The right front wheel of a small toy car needs a steering knuckle. Take x outward from the car's middle, y rearward and z up, from the front axle line.

It swings 27° one way and 23° the other between two fixed arms, each 3 mm thick with a 3.2 mm bore at x 39.5, y 0. Their inner faces lie at z 9.3 and −8.3. The upper arm is part of the upper chassis shell and the lower arm part of the lower one; the upper shell goes on after the knuckle. The wheel turns on a 3 mm steel pin on the axle line; the pin's inner end comes to x 41.4 and the wheel's hub begins at x 49.2. The tie rod has a slot 2.7 mm wide at x 35, from y 8.1 to 15.3 and z −6 to −3.2. It takes hold at y 13 when the wheel is straight, and pushes with up to 5.6 N. A mudguard tab with a 2.6 mm hole rests at x 34.6, y 12.6, z 10, and steers along.

Worst load: 25 N up at the tyre, x 54.4. 60,000 a year.

The wheel's 25 N acts 14.9 mm outside the kingpin, so the two bores share a couple of 372 N mm over 20.6 mm: 18 N each. On a 3 mm trunnion, 1.7 mm out, that is about 12 MPa. Acetal takes it and runs dry in plastic bores, so the trunnions can be moulded on and no steel kingpin is needed.

Between the arms the post is 5.2 mm thick, with 0.2 mm of play at each shoulder. The stub for the wheel pin is 6.4 mm across and ends at x 49, 0.2 mm short of the hub. Its 2.96 mm bore takes 7.6 mm of the pressed pin, lead-in included.

A 3 mm plate reaches back to the tie rod and carries a 2.55 mm peg below it, free to slide in the slot as the knuckle swings. Almost above the peg stands a 4.8 mm post for the mudguard's screw.

The mould parts at axle height, and one slide forms the bore for the pin.

CAD program (CadQuery, mm):

```python
"""Knuckle right. Here x runs to the car's left, so outward is -x and the part lies at negative x."""

import cadquery as cq

DRAFT = 1.0
PLAY, GRIP = 0.2, 0.04  # running clearance; interference on a steel pin, whose knurl bites 0.1 deeper
PILOT = 1.8
BOSS = 4.8
SHAFT = 3.0
DISC_OUT = 70.3
DISC_DIMPLE = 0.4
FRONT_HUB_IN = 49.2
WHEEL_PIN = 28.5
KINGPIN = (39.5, 0)
UPPER_WISHBONE, LOWER_WISHBONE = (-12, -0.5, 12.3), (-16, -2, 11.3)  # root from, to; height
TIE_ROD_LOW = -6
TIE_PEG, FENDER_POST, FENDER_SEAT = (35, 13), (34.6, 12.6), 10


def post(at, d, z0, z1, draft=0.6):
    return cq.Workplane("XY", origin=(*at, z0)).circle(d / 2).extrude(z1 - z0, taper=draft)


def pilot(at, mouth, end):
    return post(at, PILOT + 0.05, mouth, end, 0.55)


def cross(at, d, x0, x1):
    """A cylinder along X through (y, z)."""
    return cq.Workplane("YZ", origin=(x0, *at)).circle(d / 2).extrude(x1 - x0)


def make_knuckle_left():
    top, low = UPPER_WISHBONE[2], -LOWER_WISHBONE[2]
    heel = (KINGPIN[0] - 4.5, -1.5)
    corners = [
        heel,
        (KINGPIN[0] + 1, -1.5),
        (TIE_PEG[0] + 2.8, TIE_PEG[1] + 2.6),
        (TIE_PEG[0] - 3.2, TIE_PEG[1] + 2.6),
    ]
    arm = (
        cq.Sketch()
        .polygon(corners + corners[:1])
        .vertices(">Y")
        .fillet(2.4)
        .reset()
        .vertices(cq.selectors.NearestToPointSelector((*heel, 0)))
        .fillet(2)
        .reset()
    )
    return (
        post(KINGPIN, 5.2, 0, top - 3 - PLAY)
        .union(post(KINGPIN, 5.2, 0, low + 3 + PLAY))
        .union(post(KINGPIN, SHAFT + 0.05, 8, top + 0.3))
        .union(post(KINGPIN, SHAFT + 0.05, -7, low - 0.3))
        .union(cross((0, 0), 6.4, KINGPIN[0] + 1, FRONT_HUB_IN - PLAY))
        .union(cq.Workplane("XY").placeSketch(arm).extrude(-3, taper=DRAFT))
        .union(post(FENDER_POST, BOSS, 0, FENDER_SEAT))
        .union(post(TIE_PEG, 2.55, -2, TIE_ROD_LOW - 0.2))
        .cut(cross((0, 0), SHAFT - GRIP, DISC_OUT - DISC_DIMPLE - WHEEL_PIN, 60))
        .cut(pilot(FENDER_POST, FENDER_SEAT, 1.5))
    )


result = make_knuckle_left().mirror("YZ")
```
